Half of a servo's casing in a robot arm; it also ties the servo to the frame around it. Datum: servo axis, on its rear flange face; x forward, y outward, z up.

- Servo: 40.2 mm high (z), from x = -48 to 13. Behind the flange its case bulges out 3.5 mm, 29 mm high, from x = -42.3 forward. Flange threads M2.5, 6 deep, at x = 4, z = ±17.3 and x = -45.3, z = ±11.
- A second cover encloses the other half, from y = -17.
- Frame: opening 48 mm high, x = -52.4 to 18.4, outer face at y = 5.5, which nothing should overtop. M2.5 screws come through it from above and below at x = 13 and -48, y = -9.
- A cable spigot, 11 mm, passes at x = -55, z = -15.
- Load: up to 240 N along y on each rear frame screw.
- Two per machine, 20 a year.

Twenty a year of a U-shaped shell is work for a printer. I use ABS, outer face on the bed, with supports only in the screw recesses.

The web is 5.5 mm thick and ends flush with the frame. Over the servo's bulge it is hollowed to 1.8 mm; the screws sit beside the hollow, in full thickness. Their heads sink 1.5 mm, which leaves 4 mm under each, so an M2.5 x 10 fills the flange's 6 mm of thread.

The two flanges are 3.4 mm thick, enough for 3 mm brass inserts at the frame screws. At 240 N an insert presses on 3.5 x 3 mm of plastic, 23 MPa. With 47.8 mm over the flanges the cover slides into the frame.

A shallow notch in the rear edge clears the cable spigot. The web also has a 10.5 mm hole on the axis and two 2 mm holes.

CAD program (CadQuery, mm):

```python
"""Outer cover. Here y runs inward, from 0 at the case's face on the servo's output side: the brief's datum, the rear flange face, lies at y = -37.5, and the cover's outer face at y = -43. x and z are the brief's."""

import cadquery as cq

SEAT = 0.2
SLIDE = 0.3
CLEAR = {2.5: 2.9, 3: 3.4, 4: 4.5, 5: 5.5, 6: 6.6, 8: 9}
SERVO_T = 41
CORE_REAR = -42.3
CORE_W = 29
BULGE = 3.5
SERVO_SCREWS = [(4, 17.3), (4, -17.3), (-45.3, 11), (-45.3, -11)]
SERVO_SPARES = [(-18, 17.3), (-18, -17.3)]
BOX_H = 54
BOX_OUT = -43
BOX_WALL = 3
COVER_REAR, COVER_FRONT, COVER_FLANGE, COVER_EYE = -52, 18, 3.4, 10.5
COVER_SINK, COVER_SINK_D, COVER_PIN = 1.5, 5.2, 2
BOX_SCREW_X, BOX_SCREW_Y = (13, -48), (-28.5, -12.5)
INLET = (-55, -15)
SPIGOT_D = 11
COVER_H = BOX_H - 2 * BOX_WALL - SEAT
SERVO_MID = -SERVO_T / 2


def block(x0, x1, y0, y1, width):
    """A box between two corners in x and y, centred on z = 0."""
    return cq.Workplane("XY", origin=(x0, y0, 0)).box(
        x1 - x0, y1 - y0, width, centered=(False, False, True)
    )


seat = BULGE - SERVO_T
bulge = -SERVO_T - SEAT
web = seat - BOX_OUT
outer_face = cq.Workplane("XZ", origin=(0, BOX_OUT, 0))
flange_face = cq.Workplane("XY", origin=(0, 0, COVER_H / 2))

# A U whose web lies between its outer face and the servo's flange; the case's bulge is cleared as far as y = bulge.
cover = (
    block(COVER_REAR, COVER_FRONT, BOX_OUT, SERVO_MID - SEAT, COVER_H)
    .cut(block(COVER_REAR, COVER_FRONT, seat, SERVO_MID, COVER_H - 2 * COVER_FLANGE))
    .cut(block(CORE_REAR - SLIDE, COVER_FRONT, bulge, seat, CORE_W + 2 * SLIDE))
)

result = (
    cover
    .copyWorkplane(outer_face)
    .pushPoints(SERVO_SCREWS)
    .cboreHole(CLEAR[2.5], COVER_SINK_D, COVER_SINK, depth=web)
    .copyWorkplane(outer_face)
    .pushPoints(SERVO_SPARES)
    .hole(COVER_PIN, depth=web)
    .copyWorkplane(flange_face)
    .pushPoints([(x, BOX_SCREW_Y[0]) for x in BOX_SCREW_X])
    .hole(3.5)
    .copyWorkplane(outer_face)
    .pushPoints([(0, 0)])
    .hole(COVER_EYE, depth=2)
    .copyWorkplane(outer_face)
    .pushPoints([INLET])
    .hole(SPIGOT_D + 2 * SLIDE, depth=web)
)
```
